A small motor drives a toy drone's propeller through one pair of spur gears, and this is the motor's gear. The motor shaft is 1 mm thick and stands 5 mm out of the motor's face. It gives 1 mN·m at 33,500 rpm, and 3 mN·m when the propeller is blocked.

The mating wheel is acetal: module 0.3, 70 teeth, 20°, profile shift -0.2, 2 mm wide, from 2 to 4 mm above the motor's face. The shafts are 12.65 mm apart, of which 0.05 is play. The reduction must be 5 to 1. The gear has to hold on the plain round shaft without glue, and be pushed on by a simple press. It runs dry. We need 400,000 a year, as cheap as they come.

Five to one against 70 teeth means 14, and the distance agrees: 0.3 x 84 / 2 = 12.6. With so few teeth at 20° the roots would be undercut unless the profile is shifted by at least (17 - 14) / 17 = 0.18. I use +0.2, which also matches the wheel's -0.2.

A blocked propeller puts 3 / 2.1 = 1.4 N on the teeth, which moulded nylon can take. Nylon on acetal also runs better dry than either on itself. Teeth and bore lie in the same mould half, so they run true.

The gear is 3.4 wide, so it overlaps the 2 mm wheel at both ends and its height on the shaft is not critical.

Three ribs on a 0.92 circle grip the 1 mm shaft, and reliefs 1.2 across between them give the squeezed nylon somewhere to go. A chamfer leads the shaft in.

The model, in build123d:

```python
"""Pinion. z = 0 is its end toward the motor, 1.4 mm above the motor's face."""

import math
from build123d import *

DRAFT = 0.7
MODULE = 0.3
PINION_TEETH = 14
SHIFT = 0.2
BACKLASH = 0.06
PINION_BORE, PINION_RELIEF = 0.92, 1.2  # three crush ribs grip the motor shaft and flow into the reliefs between them
PINION_W = 3.4


def polar(r, angle, across=0):
    c, s = math.cos(math.radians(angle)), math.sin(math.radians(angle))
    return (r * c - across * s, r * s + across * c)


def peg(d, tip, root, draft=DRAFT):
    """A boss, pin or core pin along z: d across at its tip, wider toward its root."""
    wide = d + 2 * abs(root - tip) * math.tan(math.radians(draft))
    base = Plane(origin=(0, 0, tip), z_dir=(0, 0, root - tip), x_dir=(1, 0, 0))
    return Solid.make_cone(d / 2, wide / 2, abs(root - tip), base) if draft else Solid.make_cylinder(d / 2, abs(root - tip), base)


def upright(face, z0, z1):
    return Solid.extrude(Pos(0, 0, z0) * face, (0, 0, z1 - z0))


def tooth_outline(teeth, shift):
    """Involute spur teeth of 20 degrees, one tooth on the x axis."""
    angle = math.radians(20)
    pitch = MODULE * teeth / 2
    base, tip, root = pitch * math.cos(angle), pitch + MODULE * (1 + shift), pitch - MODULE * (1.25 - shift)
    thick = MODULE * (math.pi / 2 + 2 * shift * math.tan(angle)) - BACKLASH / 2

    def half(r):
        roll = math.acos(min(base / r, 1))
        return math.degrees(thick / (2 * pitch) + math.tan(angle) - angle - math.tan(roll) + roll)

    start, edges = max(base, root), []
    for k in range(teeth):
        mid = 360 * k / teeth
        for side in (-1, 1):
            edges.append(Edge.make_three_point_arc(*(polar(r, mid + side * half(r)) for r in (start, (start + tip) / 2, tip))))
            if root < base:
                edges.append(Edge.make_line(*(polar(r, mid + side * half(r)) for r in (root, base))))
        edges.append(Edge.make_line(polar(tip, mid - half(tip)), polar(tip, mid + half(tip))))
        edges.append(Edge.make_line(polar(root, mid + half(root)), polar(root, mid + 360 / teeth - half(root))))
    return Face(Wire(edges))


with BuildPart() as pinion:
    add(upright(tooth_outline(PINION_TEETH, SHIFT), 0, PINION_W))
    with BuildSketch():
        Circle(PINION_RELIEF / 2)
        with PolarLocations(PINION_RELIEF / 2, 3):
            Rectangle(PINION_RELIEF / 2, 0.4, mode=Mode.SUBTRACT)
        Circle(PINION_BORE / 2)
    extrude(amount=PINION_W, mode=Mode.SUBTRACT)
    add(peg(PINION_BORE - 0.1, 0.3, 0, 40), mode=Mode.SUBTRACT)  # lead-in

result = pinion.part
```
